Forearm half of a quick-release wrist for a prosthetic hand. Distances run toward the elbow from the rear face of the hand's ring.

- Hand coupling: 33.95 mm in diameter, reaching to 15 mm, with a ball groove at 6.2 mm. Six 4 mm balls on an 18 mm radius engage it and must not fall out when the hand is off.
- Release collar: 40 mm bore, sprung toward the hand, held by a 1.2 mm snap ring whose rear face is at 3.4 mm. Its spring, 43.6 mm outside, rests at 24 mm. The collar's 2 mm pin points inward at 5.6 mm and ends at radius 18.8.
- Forearm: bonded bore of 44.4 mm, from 34 mm forward.
- Coaxial plug: 12 mm body; 14.5 mm flange, 1.5 mm thick, with a 2.4 mm nose against turning; 10.5 mm from the flange to its circlip.
- Two M5 × 12 ball plungers on radius 14.7, facing the coupling.

The collar travels 4.8 mm and turns 20°. One knock must not free the hand, and the collar must stay open by itself. Hand and load pull 32 N and bend with 1.7 N m. Yearly: 120.

Nearly everything here is concentric, so the ring is turned from 7075, with cage and coupling bore in one chucking. Gate and cross holes follow on the mill.

The 34 mm bore guides the coupling over its whole length and takes the bending, so the balls carry only the pull. Their holes are 4.1 mm, but end in a 3.7 mm mouth: a ball reaches the groove and cannot fall through.

A gate 2.5 mm wide guides the collar's pin. It allows 1 mm of push, then a 20° turn, then the full 4.8 mm. A straight push or a plain twist stops in the short leg. Turned back at the end, the pin rests in a notch at 4.3 mm and the collar stays open. The gate's floor leaves 1.2 mm of wall to the bore.

The long leg ends at 1 mm, level with the cross slot. When a hand is put on, the spring drives the pin up to that end, and a plain turn of 20° drops it into the short leg, where one knock cannot free the hand. If the leg ran on to 0, the collar would have to be pressed 1 mm before it could be turned. At 1 mm the collar's front stands at 4.4 mm, still ahead of the balls at 6.2 mm, so they hold.

Until that turn is made, one straight push still frees the hand. The wearer must make it each time, and marks must show that it is done: the designers of collar and forearm are asked for one line each, which meet when the pin is in the short leg and stand 20° apart before the turn. In the parking notch, with the hand loose, they would meet too. So the forearm's line starts at the rear edge of the closed collar and is only 3 mm long: the parked collar, about 4 mm further back over the forearm's end, hides it. Only a line that is seen to meet the other means locked.

The floor is 12 mm thick, the length of the plungers, with a 1.5 mm recess for the plug's flange. The 44 mm shank has two grooves, 0.6 mm deep and 2 mm wide, which key the bond.

The model, in build123d:

```python
"""Lamination ring. z runs toward the hand from the middle of the hand's 2 mm ring; the brief's distances start at its rear face, z = -1, and run toward -z."""

import math
from collections import namedtuple
from build123d import *

PX = (1, 0, 0)
PZ = (0, 0, 1)
NZ = (0, 0, -1)
CUT = Mode.SUBTRACT
PITCH = {1.6: 0.35, 2: 0.4, 2.5: 0.45, 3: 0.5, 4: 0.7, 5: 0.8, 6: 1}  # ISO 261 coarse threads
Bore = namedtuple("Bore", "at along d depth kind blind sink pitch", defaults=("drill", False, 0, 0))  # kind: drill, flat, ream, bore or tap


def polar(r, angle):
    return r * math.cos(math.radians(angle)), r * math.sin(math.radians(angle))


RING_T = 2
COLLAR_TRAVEL = 4.8
COUPLING_D = 34
CAGE_D = 40
SHANK_D = 44
SHANK_TOP = -25
SHANK_END = -35
RING_FLOOR = -28.2
LOCK_BALL_D = 4
LOCK_BALL_Z = -7.2
LOCK_BALLS = 6
BALL_MOUTH, BALL_SEAT = 3.7, 2.75  # each ball's hole ends in a lip that keeps it when the hand is off
GATE_Z = -6.6
GATE_TURN = 20
GATE_LIFT = 1
GATE_W = 2.5
GATE_FLOOR = 18.2
GATE_PIN_R = 18.8
GATE_PARK = 4.3  # turned back at the end of its travel, the collar stays so far drawn back, clear of the balls
BOND_GROOVES, BOND_GROOVE = (-33, -29), (0.6, 2)  # key the resin round the lamination ring: depth, width
STOP_RING_Z = -4.4
STOP_RING_T = 1.2
STOP_RING_GROOVE = (CAGE_D / 2 - 0.7, STOP_RING_Z, STOP_RING_Z + STOP_RING_T + 0.05)  # radius, from, to
INDEX_R = 14.7
COAX_D = 12
COAX_NOSE, COAX_NOSE_D, COAX_FLANGE = (0, 7.3), 2.4, 1.5  # keeps plug and socket from turning
PLUNGER_D = 5
PLUNGER_L = 12
PLUNGERS_AT = [polar(INDEX_R, a) for a in (0, 180)]
SOCKET_NOTCH, PLUG_NOTCH = [Bore((*COAX_NOSE, z), NZ, COAX_NOSE_D + 0.2, COAX_FLANGE + 0.1, "drill", True) for z in (-RING_T / 2, RING_FLOOR + PLUNGER_L)]
LOCK_BALL_ANGLES = [30 + k * 360 / LOCK_BALLS for k in range(LOCK_BALLS)]
LAMINATION_HOLES = [PLUG_NOTCH, *[Bore((*p, RING_FLOOR), PZ, PLUNGER_D, PLUNGER_L, "tap") for p in PLUNGERS_AT],
                    *[Bore((*polar(CAGE_D / 2, a), LOCK_BALL_Z), (*polar(-1, a), 0), d, depth, "drill", blind) for a in LOCK_BALL_ANGLES
                      for d, depth, blind in ((BALL_MOUTH, LOCK_BALL_D, False), (LOCK_BALL_D + 0.1, BALL_SEAT, True))]]
GATE = [(CAGE_D / 2, s * round(polar(GATE_PIN_R + 0.6, GATE_TURN / 2)[1], 1), GATE_Z - back)
        for s, back in ((-1, 0), (-1, GATE_LIFT), (1, GATE_LIFT), (1, COLLAR_TRAVEL), (-1, COLLAR_TRAVEL), (-1, GATE_PARK))]  # the long leg ends level with the cross slot: a plain turn locks the collar


def facing(at, z_dir, x_dir=None):
    return Plane(origin=Vector(*at), x_dir=x_dir, z_dir=Vector(*z_dir)).location


def belt(*discs):
    """The face inside a belt that runs anticlockwise round discs (x, y, radius); a negative radius is a hollow, none a sharp corner."""
    discs = [(Vector(d[0], d[1]), d[2] if len(d) > 2 else 0) for d in discs]
    runs = []
    for (a, ra), (b, rb) in zip(discs, discs[1:] + discs[:1]):
        out = (b - a).normalized().rotate(Axis.Z, -math.degrees(math.acos((ra - rb) / (b - a).length)))
        runs.append((a + out * ra, b + out * rb))
    rim = []
    for (p, q), (r, _) in zip(runs, runs[1:] + runs[:1]):
        rim.append(Edge.make_line(p, q))
        if (r - q).length > 1e-6:
            rim.append(Edge.make_tangent_arc(q, q - p, r))
    return Face(Wire(rim))


def outline(*corners):
    """The face inside corners (x, y) or (x, y, fillet radius)."""
    face = Face(Wire.make_polygon([c[:2] for c in corners]))
    for x, y, radius in (c for c in corners if len(c) > 2):
        face = face.fillet_2d(radius, [face.vertices().sort_by_distance((x, y, 0))[0]])
    return face


def lengthwise(face, x0, x1, mode=Mode.ADD):
    """Extrudes an end outline (y, z) from x0 to x1."""
    extrude(Plane.YZ.offset(x0) * face, x1 - x0, dir=PX, mode=mode)


def turned(profile, mode=Mode.ADD):
    """Revolves a profile of (radius, z) about z."""
    revolve(Plane.XZ * outline(*profile), Axis.Z, mode=mode)


def holes(bores, at=Location()):
    """Cuts holes; a blind thread is drilled three pitches deeper, and a blind drilled hole ends in the drill's point."""
    tools = []
    for b in bores:
        r, end = b.d / 2, b.depth + 0.05 * (not b.blind)
        side = [(b.sink / 2, -0.05), (b.sink / 2, 0), (r, b.sink / 2 - r), (r, end)] if b.sink else [(r, -0.05), (r, end)]
        if b.blind and b.kind == "tap":
            r, end = r - PITCH[b.d] / 2, end + 3 * PITCH[b.d]
            side += [(r, b.depth), (r, end)]
        point = r / math.tan(math.radians(59)) * (b.blind and b.kind in ("drill", "tap"))
        tools.append(at * facing(b.at, b.along) * Solid.revolve(Plane.XZ * outline((0, -0.05), *side, (0, end + point)), 360, Axis.Z))
    add(tools, mode=CUT)


def lamination_profile():
    cage, bore, front, floor = CAGE_D / 2 - 0.04, COUPLING_D / 2, -RING_T / 2 - 0.1, RING_FLOOR + PLUNGER_L
    (groove, near, far), (deep, wide) = STOP_RING_GROOVE, BOND_GROOVE
    keys = [(SHANK_D / 2 - dr, z + dz) for z in BOND_GROOVES for dr, dz in ((0, 0), (deep, 0), (deep, wide), (0, wide))]
    return [(COAX_D / 2, RING_FLOOR), (SHANK_D / 2 - 2.5, RING_FLOOR), (SHANK_D / 2 - 2.5, SHANK_END), (SHANK_D / 2 - 0.6, SHANK_END), (SHANK_D / 2, SHANK_END + 0.6), *keys, (SHANK_D / 2, SHANK_TOP),
            (cage, SHANK_TOP), (cage, near), (groove, near), (groove, far), (cage, far),
            (cage, front - 0.4), (cage - 0.4, front), (bore + 0.5, front), (bore, front - 0.5), (bore, floor), (COAX_D / 2 + 1.5, floor), (COAX_D / 2 + 1.5, floor - COAX_FLANGE), (COAX_D / 2, floor - COAX_FLANGE)]


with BuildPart() as ring:
    turned(lamination_profile())
    for hole in LAMINATION_HOLES:
        holes([hole])
    for a, b in zip(GATE, GATE[1:]):  # a straight push stops in the short leg: the collar is pressed, turned, drawn back and turned into its parking notch, all with one hand
        lengthwise(belt((*a[1:], GATE_W / 2), (*b[1:], GATE_W / 2)), GATE_FLOOR, CAGE_D / 2, CUT)

result = ring.part
```
